- Joins three things in a robot's elbow drive: a ball nut's collar, a crank and a link. Datum: flat on the collar, z 0, pointing to the crank.
- Collar: bore Ø30; the nut's body lies 22 mm down. The screw's axis is at z -42.
- Crank: two taper bearings 30 x 55 x 17, at z 19 to 36 and 49 to 66, with a 0.3 mm seal ring outside each. Before the first is a 5 mm ring, Ø42, whose bore clears a 3 mm radius. An M30 x 1.5 nut, 7 mm high, sets the bearings.
- Link: needle bearing for Ø20, no inner ring, z 84 to 104, kept on by an M8 screw and washer.
- Everything from the crank on is slipped over the free end.
- Screw force 3.6 kN at peak, 11 kN at the end stop; the link then pulls up to 15 kN.
- One per robot, 400 a year.

The screw pulls 42 mm outside the collar's flat, so the pin works as a cantilever. At the root of the Ø30 journal, z 13.7, the end stop gives 11,000 × 55.7 / 2,651 = 231 MPa. A 3 mm fillet there keeps the notch to about 1.7 times that, near 390 MPa. The link's 15 kN gives 15,000 × 32 / 2,064 = 233 MPa in the thread relief. Both call for 42CrMo4.

The pin's other inner corners are rounded too. At the neck's root, z 76, the link gives 15,000 × 18 / 1,194 = 226 MPa, and a sharp corner can treble that, past the quenched and tempered steel's yield of about 650 MPa. So the radii are 1.1 mm in the thread relief, just under its depth, 2 mm at the neck's root, 0.5 mm at the Ø20 journal's and 0.35 mm at the stub's, which clears the 0.4 mm lead-in of the collar's bore. The peaks are highest in the relief, about 2.6 × 233, and at the stub's root, about 3.5 × 173, so none goes much above 600 MPa.

The pin is turned in one piece, and its diameters fall toward the free end so that bearings, nut and link slip on. A Ø30.06 stub, 20 mm long, is pressed into the collar and stops 2 mm short of the nut. A Ø42 flange rests on the flat and backs the spacing ring.

After the thread come a Ø23 neck and the Ø20 journal. The needles run directly on that journal, so it is induction-hardened and ground. It is 20.6 mm long, slightly more than the link's thickness, so the end washer doesn't clamp the link.

CAD program (CadQuery, mm):

```python
"""Crank pin."""

import math
import cadquery as cq

SCREW_X = 156
EDGE = 0.5
PITCH = {8: 1.25}

RELIEF_W, RELIEF_DEPTH = 3, 1.2
PIN_SHOULDERS = (65, 78)
LINK_X = -20
LINK_T = 20
LINK_PIN_D = 20
COLLAR_FLAT = 42
COLLAR_PIN_D = 30
PIN_ROOT, SEAL_RING_T = SCREW_X - COLLAR_FLAT, 0.3
PIN_D, PIN_FLANGE_D, PIN_FILLET, PIN_BEARING_T, BACKING_T = 30, 42, 3, 17, 5
STUB_FILLET, RELIEF_FILLET, NECK_FILLET, EYE_FILLET = 0.35, 1.1, 2, 0.5  # the stub's clears the lead-in of the collar's bore; the relief's is just under its depth
PIN_SHOULDER, PIN_THREAD, PIN_END = PIN_ROOT - PIN_SHOULDERS[1] - PIN_BEARING_T - SEAL_RING_T - BACKING_T, PIN_ROOT - PIN_SHOULDERS[0] + PIN_BEARING_T - 1, 76
PIN_EYE = (PIN_ROOT + LINK_X - LINK_T / 2 - 0.3, PIN_ROOT + LINK_X + LINK_T / 2 + 0.3)

stub_r = COLLAR_PIN_D / 2 + 0.03
flange_r = PIN_FLANGE_D / 2
pin_r = PIN_D / 2
relief_r = pin_r - RELIEF_DEPTH  # M30 x 1.5
neck_r = 11.5
eye_r = LINK_PIN_D / 2

pin = (
    cq.Workplane("XZ")
    # stub
    .moveTo(0, -20)
    .lineTo(stub_r - EDGE, -20)
    .lineTo(stub_r, -20 + EDGE)
    .lineTo(stub_r, -STUB_FILLET)
    .tangentArcPoint((STUB_FILLET, STUB_FILLET))
    # flange
    .lineTo(flange_r - EDGE, 0)
    .lineTo(flange_r, EDGE)
    .lineTo(flange_r, PIN_SHOULDER - EDGE)
    .lineTo(flange_r - EDGE, PIN_SHOULDER)
    .lineTo(pin_r + PIN_FILLET, PIN_SHOULDER)
    .tangentArcPoint((-PIN_FILLET, PIN_FILLET))
    # thread relief
    .lineTo(pin_r, PIN_THREAD - RELIEF_W)
    .lineTo(relief_r + RELIEF_FILLET, PIN_THREAD - RELIEF_W)
    .tangentArcPoint((-RELIEF_FILLET, RELIEF_FILLET))
    .lineTo(relief_r, PIN_THREAD - RELIEF_FILLET)
    .tangentArcPoint((RELIEF_FILLET, RELIEF_FILLET))
    .lineTo(pin_r, PIN_THREAD)
    # thread and neck
    .lineTo(pin_r, PIN_END - EDGE)
    .lineTo(pin_r - EDGE, PIN_END)
    .lineTo(neck_r + NECK_FILLET, PIN_END)
    .tangentArcPoint((-NECK_FILLET, NECK_FILLET))
    .lineTo(neck_r, PIN_EYE[0] - EDGE)
    .lineTo(neck_r - EDGE, PIN_EYE[0])
    # link pin
    .lineTo(eye_r + EYE_FILLET, PIN_EYE[0])
    .tangentArcPoint((-EYE_FILLET, EYE_FILLET))
    .lineTo(eye_r, PIN_EYE[1] - EDGE)
    .lineTo(eye_r - EDGE, PIN_EYE[1])
    .lineTo(0, PIN_EYE[1])
    .close()
    .revolve(360, (0, 0, 0), (0, 1, 0))
)

# blind tapped hole in the end
d, depth, spare = 8, 16, 3
r, mouth = d / 2, 1
core, deep = r - PITCH[d] / 2, depth + spare * PITCH[d]
hole_tool = (
    cq.Workplane("XZ", origin=(0, 0, PIN_EYE[1]))
    .polyline([
        (0, mouth),
        (r, mouth),
        (r, -depth),
        (core, -depth),
        (core, -deep),
        (0, -deep - core * math.tan(math.radians(20))),
    ])
    .close()
    .revolve(360, (0, 0, 0), (0, 1, 0))
)

result = pin.cut(hole_tool)
```
